A hardened steel pin, 15.9 mm across, locks the turning frame of a hand-guided lifter. It slides up and down by 20 mm in the part described here.

- The part sits in a steel arm 10 mm thick, in a hole of 20 H7. Nothing else holds it.
- On the arm stands a column with a 20.1 mm bore, which this part has to centre.
- The pin is screwed to a rod 16 mm across. That joint comes down to 11 mm above the arm and must not enter.
- Side load on the pin: 1.7 kN, 7.5 mm below the arm's underside, when somebody shoves the handles.
- Little or no grease, outdoor damp.
- 10 a year.

The side load acts outside the bush, so it tips the pin and presses on the edges. Length is the cure. At 20 mm, the peak pressure is about 33 MPa. A bush only as long as the arm is thick would see about 90 MPa. The upper half stands 10 mm out of the arm, stops 1 mm short of the rod's joint, and centres the column.

Phosphor bronze runs against hardened steel with little grease and doesn't rust.

Since only the press fit holds it, the outside is 20.04 js6. In a 20 H7 hole that always leaves between 0.012 and 0.047 mm of interference. The bore is 16 H8 before pressing, so never under 16 mm; pressing may close it by no more than that interference, so a pin of at most 15.9 mm keeps at least 0.05 mm of running clearance. The pin's drawing must give 15.9 mm as its upper limit: a pin 0.1 mm bigger could jam.

Outside and bore are turned in one holding, which keeps them concentric. Small chamfers lead it into the hole.

The part in build123d (millimetres):

```python
"""Guide bush."""

from build123d import *

ROD_D = 16
BUSH_D = 20
BUSH_L = 20


def turned(profile):
    """A solid of revolution about Z from (radius, z) corners."""
    with BuildPart() as p:
        with BuildSketch(Plane.XZ):
            Polygon(*profile, align=None)
        revolve(axis=Axis.Z)
    return p.part


BUSH_PRESS = 0.04
bore = ROD_D
outside = BUSH_D + BUSH_PRESS
length = BUSH_L
edge = 0.4

r, big = bore / 2, outside / 2

result = turned([(r + edge, 0), (big - edge, 0), (big, edge), (big, length - edge), (big - edge, length), (r + edge, length), (r, length - edge), (r, edge)])
```
